Two a year are needed of the rear cover for a snake robot of 56 mm diameter. Its origin is the last joint, axis z, x rearward. It goes on from behind over a U-bracket with legs 24 mm wide, outer faces at z ±21.6 and a web ending at x 32.25; wires lie along the legs' middles. A circuit board of 21.2 mm radius, its sides cut off at y ±18.5, follows at x 36 to 38. Two standoffs with M2.5 threads end at x 62.85, y ±9. A 6 mm tether leaves on the centre line through a bushing that snaps into a 2.4 mm wall, in an 11.1 mm hole with flats 10 mm apart. The module ahead swings ±90°: it has a ball nose of 29 mm radius, cut flat at z ±17.2, and at the ends of travel lies along y as a 56 mm cylinder with six 3 mm slots at 5 mm pitch. A rung may press the front edge over the axis with 28 N.

Because everything inside is reached before the cover goes on, it can be one piece: two cheeks over the axis, two combs of six 2 mm teeth, and a dome. I print it in ABS on its side, x along the bed and y upright, so that the layers run the length of cheeks and teeth.

Rails at x 5 to 26.75 slide along the bracket's edges with 0.1 mm of play and spare the wires. They carry the load; two screws into the standoffs only keep the cap in place. The dome is cut flat at x 65.25, which leaves the 2.4 mm wall for the bushing.

The print direction has a price: support under the cheeks' lower edges, the upper rails, both combs and the dome, inside as well as out. What is inside comes out through the open front, and none may stay between the rails, where the wires lie. Flat end on the bed, cheeks and teeth would stand upright, but a rung at the cheek's tip, 19 mm ahead of the rails, gives 28 × 19 / (28 × 2.6² / 6) = 17 MPa, which would then act across the layers, where ABS holds about 18. With 6% in hand that is too weak for a load that returns at every rung. On its side, the bending runs along the layers, where ABS holds about 30 MPa, 1.8 times the stress. The cheek is 2.6 mm thick because the 1.8 mm of the wall behind it would see 35 MPa here, and this remains the part's weak spot. The cap also has vents and a shallow groove.

The part in CadQuery (millimetres):

```python
"""Tail cap. Cheeks, both combs and a dome with a flat end for the tether, in one piece. It slides onto the yoke; the screws only keep it there.

Print it on its side, x along the bed and y upright, so that a rung bends the cheeks along the layers.
"""

import math
import cadquery as cq

PITCH = 70
BODY_R = 28
WALL = 1.8
RUN = 0.6  # gap between the shells of two links
FIT = 0.3  # room round what a shell covers
NOSE_R = 29
CHEEK_R = 14
CHEEK_ROOT = 21  # half width where it meets the teeth; this leaves a blunt edge
CHEEK_Z = 23.6  # underside of the cheek; the wires cross the axis below it
CHEEK_WALL = 2.6  # from the tip to x = FOOT_X[1], where a rung bends it; behind that it thins to WALL
CHEEK_RAMP_X = 4
CHEEK_RELIEF = 10  # degrees; the underside rises toward the tip, so that a cheek which a rung bends stays off the wires
TEETH = 6
TOOTH = 2  # and the ribs between the slots
SLOT = 3
TOOTH_TIP_X = 18.2
TOOTH_TIP_R, TOOTH_RAMP = 24.2, 30  # the tips slope down to the ball nose, so that a tread's edge rides over them
COMB_LEAD_IN = 0.4
TOOTH_TAPER_L = 3
COMB_PITCH = TOOTH + SLOT
TONGUE = 17.2  # half width of the slotted nose
FORK = TONGUE + (SLOT - TOOTH) / 2  # half width of the room for it
SWEEP_R = BODY_R + RUN
INNER_R = BODY_R - WALL
SERVO_L = 46.5
SERVO_D = 34
SERVO_NEAR = 11.25
HORN_FACE = 19
STRIP = 24
YOKE_T, YOKE_BEND_R = 2.5, 3
SADDLE_T = 2
SLIP = 0.1  # play inside each leg of the yoke, and between the leg and the rails
YOKE_IN = HORN_FACE + SLIP
TIP_ROOM = 0.5  # like SADDLE_T, it only serves to place the yoke's web
WEB_X = PITCH + SERVO_NEAR - SERVO_L - TIP_ROOM - SADDLE_T  # rear face of the yoke's web
YOKE_TOP = YOKE_IN + YOKE_T
POST_Y = 9  # the two holes for the tail's standoffs, in every yoke
M25_PRINT_CLEAR = 2.9
FLANK_Y = SERVO_D / 2 + 2  # inner face of the combs
LUG_LEAD_IN = 0.8
HOLLOW_X = 25  # the cheek's channel opens to the full bore
FOOT_X, FOOT_Y = (5, 13), 7.5  # each cheek rests on the yoke with two feet, and spares the wires
TAIL_FOOT_X = (FOOT_X[0], WEB_X - YOKE_T - YOKE_BEND_R)  # in the tail they are rails, and carry the whole cap
BOARD_T = 1.6
SPACER_L = 4
STANDOFF_L = 25
TAIL_BOARD_X = WEB_X + SPACER_L
TAIL_WALL, TAIL_DOME_X = 2.4, 40.5
TAIL_SEAM_X, TAIL_SEAM_W, TAIL_SEAM_DEPTH = 42, 1, 0.5
TAIL_VENTS = ((35, 42, 9, 4.5), (36, 24, 4.5, 4), (27, 42, 12, 1.5))  # a pair and a slit on each diagonal: x, degrees from the cheek, length, width
TAIL_END_X = TAIL_BOARD_X + BOARD_T + STANDOFF_L + TAIL_WALL
BUSH_HOLE = 11.1
BUSH_FLATS = 10
FAR = 120  # past the end of any piece


def block(x, y, z):
    """A box between the given (from, to) on each axis."""
    return (
        cq.Workplane("XY")
        .box(x[1] - x[0], y[1] - y[0], z[1] - z[0], centered=False)
        .translate((x[0], y[0], z[0]))
    )


def about(half):
    return -half, half


ALL = about(FAR)


def turned(points):
    """A profile in the XZ plane, turned about the x axis."""
    return cq.Workplane("XZ").polyline(points).close().revolve(360, (0, 0, 0), (1, 0, 0))


def barrel(radius, start, end, dome=False):
    """A round body along x from start to end. With dome, half a ball about end closes it."""
    half = cq.Workplane("XZ").moveTo(start, 0).lineTo(start, -radius).lineTo(end, -radius)
    if dome:
        mid = radius * math.sqrt(0.5)
        half = half.threePointArc((end + mid, -mid), (end + radius, 0))
    else:
        half = half.lineTo(end, 0)
    return half.close().revolve(360, (0, 0, 0), (1, 0, 0))


def fork_room():
    """All that the link ahead sweeps about the last joint, the origin. It leaves the cheeks, the teeth and the socket."""
    ramp_l = (SWEEP_R - TOOTH_TIP_R) / math.tan(math.radians(TOOTH_RAMP))
    ramps = turned(
        [(TOOTH_TIP_X, TOOTH_TIP_R), (TOOTH_TIP_X + ramp_l, SWEEP_R), (TOOTH_TIP_X, SWEEP_R)]
    ).intersect(block(ALL, ALL, about((TEETH * COMB_PITCH - TOOTH) / 2)))

    flank = [
        (0, TOOTH / 2 - COMB_LEAD_IN),
        (TOOTH_TIP_X, TOOTH / 2 - COMB_LEAD_IN),
        (TOOTH_TIP_X + TOOTH_TAPER_L, TOOTH / 2),
        (FAR, TOOTH / 2),
    ]
    tooth = (
        cq.Workplane("XZ")
        .polyline([(x, -z) for x, z in flank] + flank[::-1])
        .close()
        .extrude(2 * BODY_R, both=True)
    )
    room = cq.Workplane("XZ").circle(SWEEP_R).extrude(2 * BODY_R, both=True)
    for i in range(TEETH):
        room = room.cut(tooth.translate((0, 0, (i - (TEETH - 1) / 2) * COMB_PITCH)))

    ball = cq.Workplane("XY").sphere(NOSE_R + RUN).rotate((0, 0, 0), (0, 0, 1), 180)
    room = room.union(ball).intersect(block(ALL, ALL, about(FORK)))

    between_cheeks = (
        cq.Workplane("XZ")
        .polyline([
            (-FAR, -CHEEK_Z), (CHEEK_RAMP_X, -CHEEK_Z), (TOOTH_TIP_X, -FORK),
            (TOOTH_TIP_X, FORK), (CHEEK_RAMP_X, CHEEK_Z), (-FAR, CHEEK_Z),
        ])
        .close()
        .extrude(2 * BODY_R, both=True)
    )
    round_cheeks = (
        cq.Workplane("XY")
        .moveTo(-FAR, -BODY_R)
        .lineTo(TOOTH_TIP_X, -BODY_R)
        .lineTo(TOOTH_TIP_X, -CHEEK_ROOT)
        .lineTo(CHEEK_RAMP_X, -CHEEK_R)
        .lineTo(0, -CHEEK_R)
        .threePointArc((-CHEEK_R, 0), (0, CHEEK_R))
        .lineTo(CHEEK_RAMP_X, CHEEK_R)
        .lineTo(TOOTH_TIP_X, CHEEK_ROOT)
        .lineTo(TOOTH_TIP_X, BODY_R)
        .lineTo(-FAR, BODY_R)
        .close()
        .extrude(2 * BODY_R, both=True)
    )
    return room.union(between_cheeks).union(round_cheeks).union(ramps)


def cheek_room():
    """The channel under each cheek, for the yoke's leg and the wires."""
    width = STRIP + 2 * FIT
    return (
        cq.Workplane("XY")
        .center(HOLLOW_X / 2, 0)
        .slot2D(HOLLOW_X + width, width)
        .extrude(BODY_R, both=True)
        .intersect(turned([
            (-BODY_R, 0), (-BODY_R, CHEEK_WALL - BODY_R), (FOOT_X[1], CHEEK_WALL - BODY_R),
            (FOOT_X[1] + CHEEK_WALL - WALL, -INNER_R), (PITCH, -INNER_R), (PITCH, 0),
        ]))
    )


def cheek_relief():
    """The wedge that comes off the underside of each cheek's tip."""
    rise = (BODY_R - CHEEK_RAMP_X) * math.tan(math.radians(CHEEK_RELIEF))
    return (
        cq.Workplane("XZ")
        .polyline([(-BODY_R, CHEEK_Z), (-CHEEK_RAMP_X, CHEEK_Z), (-BODY_R, CHEEK_Z + rise)])
        .close()
        .extrude(BODY_R, both=True)
        .mirror("XY", union=True)
    )


def cheek_feet(along, gap=0):
    """Two feet over the edges of a yoke's leg, with the wires between them."""
    return (
        block(along, about(STRIP / 2 + FIT), (YOKE_TOP + gap, FAR))
        .cut(block(ALL, about(FOOT_Y), ALL))
        .intersect(barrel(INNER_R, 0, PITCH))
    )


bore = barrel(INNER_R, -BODY_R, TAIL_DOME_X, dome=True)
rails = (
    cheek_feet(TAIL_FOOT_X, SLIP)
    .edges("|Y")
    .edges("<X")
    .chamfer(LUG_LEAD_IN)
    .mirror("XY", union=True)
)
room = (
    bore.intersect(block((HOLLOW_X, TAIL_END_X - TAIL_WALL), ALL, ALL))
    .cut(cq.Workplane("XZ").circle(SWEEP_R + WALL).extrude(BODY_R, both=True))  # the root of the teeth stays
    .union(block((-FAR, SWEEP_R + WALL), about(FLANK_Y), about(FORK)))
)
cap = (
    barrel(BODY_R, -BODY_R, TAIL_DOME_X, dome=True)
    .cut(block((TAIL_END_X, FAR), ALL, ALL))
    .cut(fork_room())
    .cut(room)
    .cut(cheek_room().intersect(bore))
    .union(rails)
    .cut(cheek_relief())  # it also lets the cap slide on over wires and ties
)

end = cq.Workplane("YZ", origin=(TAIL_END_X, 0, 0))
bush = end.circle(BUSH_HOLE / 2).extrude(-TAIL_WALL).intersect(block(ALL, about(BUSH_FLATS / 2), ALL))
posts = end.pushPoints([(-POST_Y, 0), (POST_Y, 0)]).circle(M25_PRINT_CLEAR / 2).extrude(-TAIL_WALL)
cap = cap.cut(bush).cut(posts)

for x, angle, length, width in TAIL_VENTS:
    vent = cq.Workplane("XY", origin=(x, 0, 0)).slot2D(length, width).extrude(2 * BODY_R, both=True)
    for turn in about(angle):
        cap = cap.cut(vent.rotate((0, 0, 0), (1, 0, 0), turn))

seam = turned([
    (TAIL_SEAM_X, TAIL_SEAM_DEPTH - BODY_R),
    (TAIL_SEAM_X - TAIL_SEAM_W, -TAIL_SEAM_DEPTH - BODY_R),
    (TAIL_SEAM_X + TAIL_SEAM_W, -TAIL_SEAM_DEPTH - BODY_R),
])
result = cap.cut(seam)
```
